- It carries the rubber seal of a small gas valve and ties the moving parts together.
- Datum: the underside of the lower flat spring.
- Above the datum lie a 0.1 mm spring, a 4 mm spacer and a second 0.1 mm spring, with holes of 3.04, 3.1 and 3.04 mm. They must be clamped together over a 5 mm circle.
- Above them sits the plunger, with a 3.0 mm reamed bore 4.3 mm deep.
- Seal: a rubber disc, 3.2 mm across and 1 mm thick. Its face must lie 2.0 mm below the datum, opposite a seat 0.7 mm across.
- The chamber's floor is 2.5 mm below the datum.
- The plunger pulls with about 1.8 N; the seat pushes back with 0.5 N.
- Dry gas; 5,000 a year.

One turned pin can hold the seal, clamp the springs and join the plunger, so nothing in the moving stack needs a thread. I use stainless 303, which turns well and can stay bare in dry gas.

The stem is 3.02 mm in diameter and 8 mm long. The springs and spacer take 4.2 mm of it, and 3.8 mm is pressed into the plunger's 3.0 mm bore without reaching the bottom. Its last 0.4 mm tapers so that it enters straight.

The head is 5 mm across, to match the clamped circle, and 1.8 mm high. A pocket 3.3 mm wide and 0.8 mm deep holds the seal with 0.05 mm round it for adhesive. The disc stands 0.2 mm proud, which puts its face at the 2.0 mm asked for and lets only rubber meet the seat.

CAD program (build123d, mm):

```python
"""Poppet. Carries the seal; its stem is pressed into the plunger through both springs and their hub. z = 0 is its shoulder."""

from build123d import *

CUT = Mode.SUBTRACT
POINT = 0.3
HUB_D = 5
STEM_D = 3.02
STEM_LONG = 8
HEAD_LONG = 1.8
SEAL_D = 3.2
SEAL_POCKET = 0.8


def turned(profile, plane=Plane.XY, mode=Mode.ADD):
    """Revolves a half section of (diameter, z) about the plane's normal."""
    with BuildSketch(Plane(plane.origin, x_dir=plane.x_dir, z_dir=-plane.y_dir)) as section:
        Polygon(*[(d / 2, z) for d, z in profile], align=None)
    revolve(section.sketch, Axis(plane.origin, plane.z_dir), mode=mode)


def bore(at, into, *steps, point=False):
    """Cuts a stepped hole of (diameter, depth), flat at its floor or ending in a drill's point."""
    profile, top = [(0, 0)], 0
    for d, deep in steps:
        profile += [(d, top), (d, deep)]
        top = deep
    turned(profile + [(0, top + point * POINT * d)], Plane(at, z_dir=into), CUT)


with BuildPart() as p:
    turned([(0, -HEAD_LONG), (HUB_D, -HEAD_LONG), (HUB_D, 0), (STEM_D, 0), (STEM_D, STEM_LONG - 0.4), (STEM_D - 0.3, STEM_LONG), (0, STEM_LONG)])
    bore((0, 0, -HEAD_LONG), (0, 0, 1), (SEAL_D + 0.1, SEAL_POCKET))

result = p.part
```
